Each arm of a toy robot is a hollow egg in two halves. The inner half is fixed to the body; this piece closes the egg on the outside. Datum in the arm: x outwards, y back, z up, mm.

- The halves meet on the sloping plane x = 0.29 y. There the inner half's outline runs from y −13 to y 22.5, is 17.4 high at y 0, and has a wall of 1.6 to 1.9.
- The inner half has two round sockets along x, at z 0 and y −3 and 4: 2.2 bore, 5.2 deep from the seam, with their mouths 0.8 below it.
- A turning tyre passes below. Its edge comes nearest at x 8, z −7.3 where y is 13.5. Stay 1 mm clear.
- The left and right arms are mirror images.
- The toy falls 0.85 m onto hard floors.
- Two per toy, 200,000 a year.

An egg that is the same above and below z 0 can be turned over for the other arm, so one mould serves left and right. I make this half symmetrical for that reason, as an ABS injection moulding, which is tough enough for the falls and can be cemented to its mate.

It is half an egg, sheared to follow the sloping seam, and bulges 7.5 mm from it. The section shrinks steadily away from the seam, so it leaves the mould along x with no slide. The wall is 1.4 mm at the side and about 1.6 mm at top and bottom, to meet the inner half's edge. At y 13.5 and x 8 the egg reaches only 5.1 mm below its middle, 2.2 mm above the tyre's edge; the shortest gap, on the slant, is about 1.7 mm, so it clears the tyre.

Two pins stand on the inside, 2 mm across at the tip, and reach 3 mm past the seam into the sockets. They line the edges up while the cement sets, and their play of about 0.25 mm lets them enter easily.

The model, in FreeCAD:

```python
"""Outer arm half."""

import math
import FreeCAD as App
import Part
from FreeCAD import Vector

LEAN = 0.75
ARM_TOE = 0.29
ARM_HALF_W, ARM_HALF_H, ARM_NOSE, ARM_TAIL, ARM_WALL = 7.5, 8.7, 13, 22.5, 1.4
ARM_PINS = (-3, 4)


def peg(start, end, d, draft=LEAN):
    """A round boss or hole, d across at start, that widens towards end."""
    way = end - start
    grow = way.Length * math.tan(math.radians(draft))
    return Part.makeCone(d / 2, d / 2 + grow, way.Length, start, way)


def bezier(points, weights):
    curve = Part.BezierCurve()
    curve.setPoles([Vector(x, y, 0) for x, y in points])
    for i, weight in enumerate(weights, 1):
        curve.setWeight(i, weight)
    return curve.toShape()


def egg_line(inset):
    high, nose, tail, weights = ARM_HALF_H - inset, -ARM_NOSE + inset, ARM_TAIL - 1.2 * inset, [1, math.sqrt(0.5), 1]
    return [bezier([(0, nose), (high, nose), (high, 0)], weights), bezier([(high, 0), (high, tail), (0, tail)], weights)]


def arm_half(line):
    """That line swept into the outer half of the arm; the seam toes in."""
    skin = Part.Wire(line).revolve(Vector(0, 0, 0), Vector(0, 1, 0), 180)
    return skin.transformGeometry(App.Matrix(
        0, ARM_TOE, -ARM_HALF_W / ARM_HALF_H, 0,
        0, 1, 0, 0,
        1, 0, 0, 0,
        0, 0, 0, 1))


def seam_face(skin):
    """The flat face inside the open rim of an arm skin, in the plane x = ARM_TOE * y."""
    edges = [e for e in skin.Edges if not e.Degenerated]
    rim = [e for e in edges if abs(e.CenterOfMass.x - ARM_TOE * e.CenterOfMass.y) < 0.001]
    return Part.Face(Part.Wire(Part.sortEdges(rim)[0]))


def arm_shell():
    outer = arm_half(egg_line(0))
    inner = arm_half(egg_line(ARM_WALL * ARM_HALF_H / ARM_HALF_W))
    seam = seam_face(outer).cut(seam_face(inner))
    shell = Part.Compound(outer.Faces + inner.Faces + seam.Faces)
    shell.sewShape()
    return Part.Solid(shell.Shells[0])


def arm_post(y, start, d):
    """A post that stands on the inside of the arm half, from start past the seam."""
    # it ends inside the wall
    rise = ARM_HALF_W * math.sqrt(1 - (y / (ARM_TAIL if y > 0 else ARM_NOSE)) ** 2) - 0.75
    return peg(Vector(ARM_TOE * y - start, y, 0), Vector(ARM_TOE * y + rise, y, 0), d)


arm = arm_shell()
arm = arm.multiFuse([arm_post(y, 3, 2) for y in ARM_PINS])  # locating pins

result = arm.removeSplitter()
Part.show(result)
```
